- One side of the fork that holds a drone's camera ball. It carries the plain end of the tilt axis; a motor drives the other end.
- Datum: tilt axis and the ball's middle plane; x outward, z up.
- The outside continues the ball, 53 mm in radius, and runs straight up to z 69.
- Yoke: flat face at x 31, from z 54.5 to 69. M3 screws at y ±18, z 61. Two 3 mm dowels at y ±30, z 61 stand 5 mm out.
- Axle: 8 mm journal in a bearing of 16 mm outside and 5 mm width, whose inner side is at x 34.2. The bearing needs 0.5 mm of end room.
- Screw heads on the turning axle flange reach x 33.8.
- A 2.5 mm lead comes down from the yoke and enters the hollow axle from outside.
- Load: about 10 N at 4 g; rain and spray.
- 150 a year.

The load is small, but the axis must line up with the motor's on the far side. So the shape is printed and the accuracy is cut afterwards. PA12 powder gives a streamlined shell with 1.8 mm walls. The bearing's seat is then bored to 16.02 mm, and the dowel holes are reamed to 3.02 mm from it. A print with both at their finished size would leave nothing to cut. So the model shows the cheek as printed, with the seat at 15 mm and the dowel holes at 2.5 mm: that leaves 0.51 and 0.26 mm a side.

A bar, 22 mm high and 6 mm thick, crosses the hollow and joins the shell at both ends. It holds the seat, which is 5 mm deep for a 5 mm ring. The ring finds its own place there before its retaining compound sets. Behind it a 1 mm lip with a 14 mm opening stops the ring. The bar starts at x 34.7, 0.5 mm further out than the ring's inner side. Flush with the ring, at x 34.2, it would clear the turning screw heads by only 0.4 mm. That is less than the ring's 0.5 mm of end room: if the ring settles against the lip, the heads reach x 34.3 and would rub. At x 34.7 the bar stays 0.4 mm clear of them even then, and the ring sits at least 4.5 mm deep.

Between bar and shell the hollow stays open, so the lead can pass down and turn into the axle. Two screw columns with 4 mm feet clamp the cheek to the yoke, and the dowels slip into 3.02 mm holes.

The model, in FreeCAD:

```python
"""Bearing cheek, as printed. It is built on the starboard side, so outward is -x here."""

import FreeCAD as App
import Part
from FreeCAD import Vector

SIDES = (1, -1)  # port, starboard
FAR = 2000
CLEAR = {2.5: 2.9, 3: 3.4, 4: 4.5, 5: 5.5, 6: 6.6}  # clearance holes
COVER = 1.8
COLUMN_FOOT = 4
BALL_R = 53
CHEEK_X, YOKE_Z, CHEEK_SCREW = 31, (54.5, 69), (18, 61)
CHEEK_DOWEL, CHEEK_DOWEL_Y = (3, 10), 30
TILT_BEARING, TILT_BEARING_X = (8, 10.6, 16, 5), -34.2  # 688: bore, inner ring, outside, width
TILT_FLOAT = 0.5  # end room of the bearing


def both(half):
    return (-half, half)


def block(x, y, z):
    """A block between limits on each axis."""
    return Part.makeBox(abs(x[1] - x[0]), abs(y[1] - y[0]), abs(z[1] - z[0]), Vector(min(x), min(y), min(z)))


def boss(d, length, way, *starts):
    """A round boss from each start."""
    return [Part.makeCylinder(d / 2, length, Vector(*start), way) for start in starts]


def thumb(radius):
    """A half ball under a cylinder, up to the top of the yoke."""
    ball = Part.makeSphere(radius, Vector(0, 0, 0), Vector(0, 0, 1), -90, 0, 360)
    return ball.fuse(Part.makeCylinder(radius, YOKE_Z[1])).removeSplitter()


TILT_SEAT = TILT_BEARING[2] - 1  # as printed; bored to 16.02 after sintering, for retaining compound
TILT_SEAT_L = TILT_BEARING[3] + TILT_FLOAT  # from the ring's inner side to the lip; the ring finds its own place before the compound sets
CHEEK_SCREWS_YZ = [(s * CHEEK_SCREW[0], CHEEK_SCREW[1]) for s in SIDES]
CHEEK_DOWELS_YZ = [(s * CHEEK_DOWEL_Y, CHEEK_SCREW[1]) for s in SIDES]
DOWEL_DEPTH = CHEEK_DOWEL[1] / 2 + 1
DOWEL_HOLE = CHEEK_DOWEL[0] - 0.5  # as printed; reamed to 3.02 from the bearing's seat
side = -1

face, way = side * CHEEK_X, Vector(side, 0, 0)
screws = [(face, y, z) for y, z in CHEEK_SCREWS_YZ]
dowels = [(face, y, z) for y, z in CHEEK_DOWELS_YZ]

hollow = thumb(BALL_R - COVER)
hollow = hollow.cut(block(both(FAR), both(FAR), (YOKE_Z[1] - COVER, FAR)))
hollow = hollow.cut(boss(10, 30, way, *screws))
hollow = hollow.cut(boss(7, 30, way, *dowels))
hollow = hollow.cut(block((TILT_BEARING_X - TILT_SEAT_L - 1, TILT_BEARING_X - TILT_FLOAT), both(FAR), both(11)))  # clear of the axle's screw heads

piece = thumb(BALL_R).cut(hollow)
piece = piece.common(block((face, side * FAR), both(FAR), both(FAR)))
piece = piece.cut(boss(DOWEL_HOLE, DOWEL_DEPTH, way, *dowels))
piece = piece.cut(boss(CLEAR[3], 30, way, *screws))
piece = piece.cut(boss(7, 30, way, *[(face + side * COLUMN_FOOT, y, z) for y, z in CHEEK_SCREWS_YZ]))
piece = piece.cut(boss(TILT_SEAT, TILT_SEAT_L, way, (TILT_BEARING_X, 0, 0)))
piece = piece.cut(boss(TILT_BEARING[2] - 2, TILT_BEARING[3] + 2, way, (TILT_BEARING_X, 0, 0)))

result = piece.removeSplitter()
Part.show(result)
```
